When a quadcopter drifts into an upright wall, this guard must touch it before the propeller does, for walls facing up to 45° either side of the arm. From the rotor's axis and the body's seam: the blades reach 117.6 mm out and come down to 29.5 mm above the seam at their tips, and to 26 mm above it nearer the hub. The guard plugs into a round pod of 24 mm radius through a notch 40.4 mm wide that reaches from the seam to 4.45 mm below it. Inside are a 9 mm tube on the axis, a 6.6 mm post 17 mm outboard, and two 2 mm tapping screws from below, 9 mm outboard and 9 mm to each side. It must bear a level push of 15 N without reaching the blades, and be replaceable at home. Yearly need: 400,000.

Polypropylene, moulded: it bends in a knock and comes back. The rim spans 54° to each side, 9° more than the wall needs, and its outside stands about 7.7 mm beyond the blade tips. Three spokes carry it, dished upward by some 10 mm so that the rim comes nearer the blades' height but stays 15 mm below them.

Spokes and rim are 8 mm deep. Draft thins the spokes from 4.4 mm wide at the hub to 4.1 mm at the rim, and the rim is as narrow.

The 15 N sets the dish and the depth. A push from 45° falls almost wholly on an outer spoke, 98 mm long, and lifts it, as the rim stands 10.4 mm above the spoke's root: 10.4 × 98² / (3 × 1,400 MPa × 165 mm⁴) = 0.14 mm/N, or 2.2 mm at 15 N. The lift lengthens its own lever, which makes that some 3 mm, where there are 15 mm. A dish of 21 mm on bars 6 mm deep would come nearer the blades' height, but lift by 0.74 mm/N, or 11 mm at 15 N, where it would leave 7 mm. An upright wall meets the rim first with either. Upward the guard is softer: I expect a push straight up at an outer spoke to bring the rim to the blades at about 11 N. Both loads are still to be tested.

The tongue is 40 mm wide and 4.2 mm thick. It starts 5.4 mm from the axis, clear of the tube, and is forked 7.4 mm wide to pass the post. The screws draw it against the notch's lower face. Exposed edges are rounded by 1 mm for hands. The gate sits on the tongue, where it is hidden.

The part in build123d (millimetres):

```python
"""Guard.

The origin lies on the rotor's axis, +x points outboard along the arm, and +z is down in flight, with the seam at z = 53.
u is the distance from the middle of the craft along the arm, and v the distance across.
"""

import math
from build123d import *

ROTOR = 179  # u of the rotor axes
SEAM = 53  # z where the shells meet
DRAFT = 0.6
PILOT = 0.8  # pilot hole over tapping screw
POD_R = 24
SEAT_U = 69.5
SHELL_SCREWS = [(SEAT_U, 0), (164.5, 12.5), (164.5, -12.5), (196, 0)]
GUARD_SCREWS = [(188, 9), (188, -9)]
GUARD_R, GUARD_BAR, GUARD_DEPTH, GUARD_SPREAD, COLLAR_R, GUARD_EDGE = 123.2, 4.5, 8, 54, 26.8, 1
GUARD_SWEEP = [(29, 0), (45, 1), (70, 3.7), (96, 7.1), (130, 11.3)]  # radius, rise toward the propeller; kept low, as it turns a level push into lift
TONGUE_U = 184.4
TONGUE_HALF = 20
GUARD_T = 4.2


def lean(height, draft=DRAFT):
    return abs(height) * math.tan(math.radians(draft))


def peg(x, y, d, z0, z1, draft=DRAFT):
    """A post of diameter d at z0 that thins toward z1; with a negative draft it thickens."""
    base = Plane((x, y, z0), x_dir=(0.6, 0.8, 0), z_dir=(0, 0, math.copysign(1, z1 - z0)))
    if not draft:
        return Solid.make_cylinder(d / 2, abs(z1 - z0), base)
    return Solid.make_cone(d / 2, d / 2 - lean(z1 - z0, draft), abs(z1 - z0), base)


def both(*shapes, plane=Plane.XZ):
    return [*shapes, *(s.mirror(plane) for s in shapes)]


def guard_band(z0, z1):
    """The dish in which the spokes lie, from z0 to z1 at the hub."""
    with BuildPart() as band:
        with BuildSketch(Plane.XZ):
            lines = [[(r, z - rise) for r, rise in GUARD_SWEEP] for z in (z0, z1)]
            with BuildLine():
                for line in lines:
                    Spline(*line, tangents=((1, -0.05), (1, -0.13)), tangent_scalars=(1, 1))
                Line(lines[0][-1], lines[1][-1])
                Polyline(lines[0][0], (0, z0), (0, z1), lines[1][0])
            make_face()
        revolve(axis=Axis.Z)
    return band.part.rotate(Axis.Z, 180)


top, bar, inner = SEAM + GUARD_T, GUARD_BAR / 2, POD_R + 0.4
ray = lambda angle, side: Vector(0, side).rotate(Axis.Z, angle)
fan = lambda first, last, grow: [ray(first, -grow), ray(first, -grow) + Vector(200, 0).rotate(Axis.Z, first), Vector(260, 0).rotate(Axis.Z, (first + last) / 2), ray(last, grow) + Vector(200, 0).rotate(Axis.Z, last), ray(last, grow)]
with BuildPart() as guard:
    with BuildSketch(Plane.XY.offset(top)) as outline:
        Circle(GUARD_R + bar)
        Polygon(*fan(-GUARD_SPREAD, GUARD_SPREAD, bar), align=None, mode=Mode.INTERSECT)
        fillet(outline.vertices().filter_by(lambda v: math.hypot(v.X, v.Y) > GUARD_R), 5)
        Circle(inner, mode=Mode.SUBTRACT)
    extrude(amount=-30, taper=DRAFT + 0.2)
    with BuildSketch(mode=Mode.PRIVATE) as window:
        Circle(GUARD_R - bar)
        Circle(COLLAR_R, mode=Mode.SUBTRACT)
        corner = Vector(bar / math.sin(math.radians(GUARD_SPREAD / 2)), 0).rotate(Axis.Z, GUARD_SPREAD / 2)
        Polygon(*(corner + p for p in fan(0, GUARD_SPREAD, 0)[:4]), align=None, mode=Mode.INTERSECT)
        fillet(window.vertices().filter_by(lambda v: math.hypot(v.X, v.Y) < 50), 1.2)
        fillet(window.vertices().sort_by(Axis.X)[-1], 6)
        fillet(window.vertices().sort_by(Axis.Y)[-1], 2.5)
    add(both(Solid.extrude_taper(window.face().translate((0, 0, top)), (0, 0, -30), -DRAFT - 0.2)), mode=Mode.SUBTRACT)
    add(guard_band(top - GUARD_DEPTH, top), mode=Mode.INTERSECT)
    with BuildSketch(Plane.XY.offset(top)):  # the tongue, forked round the pod's posts
        Circle(inner + 1)
        with Locations((TONGUE_U - ROTOR, 0)):
            Rectangle(30, 2 * TONGUE_HALF, align=(Align.MIN, Align.CENTER), mode=Mode.INTERSECT)
        with Locations((SHELL_SCREWS[-1][0] - ROTOR - 10, 0)):
            SlotCenterToCenter(20, 7.4, mode=Mode.SUBTRACT)
    extrude(amount=-GUARD_T, taper=DRAFT)
    upright = lambda e: e.bounding_box().size.Z > 3 and e.length < GUARD_DEPTH + 0.4
    fillet([e for e in guard.edges() if not upright(e) and math.hypot(*tuple(e.position_at(0.5))[:2]) > inner + 1.1], GUARD_EDGE)
    add([peg(u - ROTOR, v, 2 * PILOT, SEAM - 1, top + 1, 0) for u, v in GUARD_SCREWS], mode=Mode.SUBTRACT)

result = guard.part
```
